- A spring balancer pulls on a robot's lower arm through this pivot. It stands out from one side of the arm's foot.
- Datum: the foot's inner face. The foot is iron, 55 mm thick, with a 40 mm through bore.
- The balancer's eye turns on a sealed roller bearing that lies from 6 to 40 mm beyond the datum. Its inner ring is 30 mm in bore and 40 mm across, with 1 mm corners; the outer ring begins at 40.4 mm.
- An M10 screw and a washer hold the inner ring from the free end.
- Pull: 10 to 20 kN across the axis, centred 23 mm from the foot, varying with every stroke.
- Nothing may stand out of the foot's other side.
- 400 needed each year.

The pin is a cantilever under a varying pull, so its two sections settle it. At the foot, 20 kN × 23 mm on a 40 mm diameter gives 73 MPa. At the step to the bearing, 20 kN × 17 mm on 30 mm gives 128 MPa. The step has a 1 mm radius, the most that the bearing's corner allows, and the notch there calls for tempered 42CrMo4.

The thick end is turned to 40.08 mm and pressed into the foot, so it needs no other fastening. It continues 6 mm past the foot as a shoulder that backs the inner ring yet stays clear of the outer one.

The bearing seat is 29.97 mm and ends 0.5 mm short of the ring, so the washer clamps the ring and not the pin. Both fits are turned in one chucking, which keeps them in line.

CAD program (CadQuery, mm):

```python
"""Balancer pin, along z: the foot's inner face lies at z = -188, and the bearing beyond it toward +z."""

import math
import cadquery as cq

LEAD = 1  # lead-in chamfer
PLAY = 0.06
TURNED_PRESS = 0.08
NEAR_FOOT = (-248, -188)
EYE_BEARING_BORE, EYE_BEARING_WIDE = 30, 34  # SL04 5006-PP, in the balancer's eye
CAN_Y = -165
ROD_D = 40

EYE_SIDES = CAN_Y - EYE_BEARING_WIDE / 2, CAN_Y + EYE_BEARING_WIDE / 2
START, END = NEAR_FOOT[0] + 6, EYE_SIDES[1] - 0.5
SHOULDER_RADIUS = 1

# M10 thread in the bearing's end
THREAD_D, PITCH, THREAD_LENGTH = 10, 1.5, 24
DRILL_R = (THREAD_D - PITCH) / 2
DRILL_DEPTH = THREAD_LENGTH + 3 * PITCH

# the rod that is pressed into the foot
pin = (
    cq.Workplane("XY", origin=(0, 0, START))
    .circle((ROD_D + TURNED_PRESS) / 2)
    .extrude(EYE_SIDES[0] - START)
    .edges("%CIRCLE")
    .chamfer(LEAD / 2)
)

# the bearing's seat, with a radius at the shoulder
pin = (
    pin.faces(">Z")
    .workplane(origin=(0, 0, EYE_SIDES[0]))
    .circle((EYE_BEARING_BORE - PLAY / 2) / 2)
    .extrude(END - EYE_SIDES[0])
    .edges("%CIRCLE")
    .edges(cq.selectors.RadiusNthSelector(0))
    .edges("<Z")
    .fillet(SHOULDER_RADIUS)
    .faces(">Z")
    .edges()
    .chamfer(LEAD / 2)
)

# the tapped hole, with the drill's point
tapped_hole = (
    cq.Workplane("XZ", origin=(0, 0, END))
    .polyline([
        (0, 0.5),
        (THREAD_D / 2, 0.5),
        (THREAD_D / 2, -THREAD_LENGTH),
        (DRILL_R, -THREAD_LENGTH),
        (DRILL_R, -DRILL_DEPTH),
        (0, -DRILL_DEPTH - DRILL_R * math.tan(math.radians(31))),
    ])
    .close()
    .revolve(360, (0, 0, 0), (0, 1, 0))
)

result = pin.cut(tapped_hole)
```
